A robot's head nods on a servo at one side and on this pin at the other. The pin stands on a 6 mm plate in the head, in a pocket 8.05 mm across and 3 deep, where an M3 countersunk screw from behind holds it; 5.4 mm from the plate's face begins a bearing, 8 x 16 x 5 mm, with an inner ring 10.6 across, pressed into the neck. The servo's side locates the head, so the pin needs 0.5 mm of freedom each way along its axis, yet the neck must not spread off it. A hand on the brow puts up to 160 N across the pin, the nod is 45° in all, and 50 pins a year go into dry rooms.

Stainless 303 turns cleanly and needs no plating on the journal. The journal is 7.99 mm, 0.01 under the bearing's bore, so it pushes in by hand.

A collar, 10.5 across and 4.9 long, sits on the plate and stops 0.5 short of the bearing. It touches only the inner ring. The journal beyond it is 6 mm long for a 5 mm bearing, and a 6 mm retaining clip in a 0.8 mm groove closes the other side. That gives the 0.5 mm each way.

The spigot is 2.5 mm long in a 3 mm pocket, so the collar seats before the spigot bottoms. It is tapped M3, 7 deep. At the plate's face the load acts 7.9 mm away: 160 x 7.9 / 49 mm³ = 26 MPa in the drilled section, far below yield.

Journal, collar and groove are turned in one chucking; the pin is then turned round for the spigot and thread.

The model, in FreeCAD:

```python
"""Pivot pin, along z from the spigot's end; the plate's face lies at z = 2.5."""

import FreeCAD as App
import Part
from FreeCAD import Vector

M3 = 3
PUSH_FIT = 0.01  # journals are this much under their bearings, which are loaded from one side of the inner ring only
ARM_X = 26.4
ARM_T = 8
TILT_BEARING = (8, 16, 5)
BRACKET_HALF = 18
CHEEK_T = 6
CHEEK_X = -BRACKET_HALF - CHEEK_T
PIN_SPIGOT, PIN_COLLAR_D, PIN_END, PIN_TAP, PIN_EDGE = 2.5, 10.5, 1.5, 7, 0.4
PIN_D = TILT_BEARING[0] - PUSH_FIT
PIN_FLOAT = 0.5  # the horn locates the head sideways, so the pin may slide this far each way
PIN_COLLAR = CHEEK_X + ARM_X + ARM_T - TILT_BEARING[2] - PIN_FLOAT
CLIP, CLIP_GROOVE_W = (6, 12, 0.7), 0.8  # DIN 6799 6
Z = Vector(0, 0, 1)


def half_section(points):
    """The section of a round piece, from (radius, z) points."""
    corners = [Vector(x, 0, z) for x, z in points]
    return Part.Face(Part.makePolygon(corners + corners[:1]))


PIN_GROOVE_Z = PIN_SPIGOT + PIN_COLLAR + TILT_BEARING[2] + 2 * PIN_FLOAT
PIN_L = PIN_GROOVE_Z + CLIP_GROOVE_W + PIN_END

r, collar, groove, edge = PIN_D / 2, PIN_COLLAR_D / 2, CLIP[0] / 2, PIN_EDGE
pin = half_section([(0, 0), (r - edge, 0), (r, edge), (r, PIN_SPIGOT), (collar, PIN_SPIGOT), (collar, PIN_SPIGOT + PIN_COLLAR),
                    (r, PIN_SPIGOT + PIN_COLLAR), (r, PIN_GROOVE_Z), (groove, PIN_GROOVE_Z), (groove, PIN_GROOVE_Z + CLIP_GROOVE_W),
                    (r, PIN_GROOVE_Z + CLIP_GROOVE_W), (r, PIN_L - edge), (r - edge, PIN_L), (0, PIN_L)]).revolve(Vector(), Z, 360)
pin = pin.cut(Part.makeCylinder(M3 / 2, PIN_TAP))
pin = pin.cut(Part.makeCylinder(2.5 / 2, PIN_TAP + 2))

result = pin
Part.show(result)
```
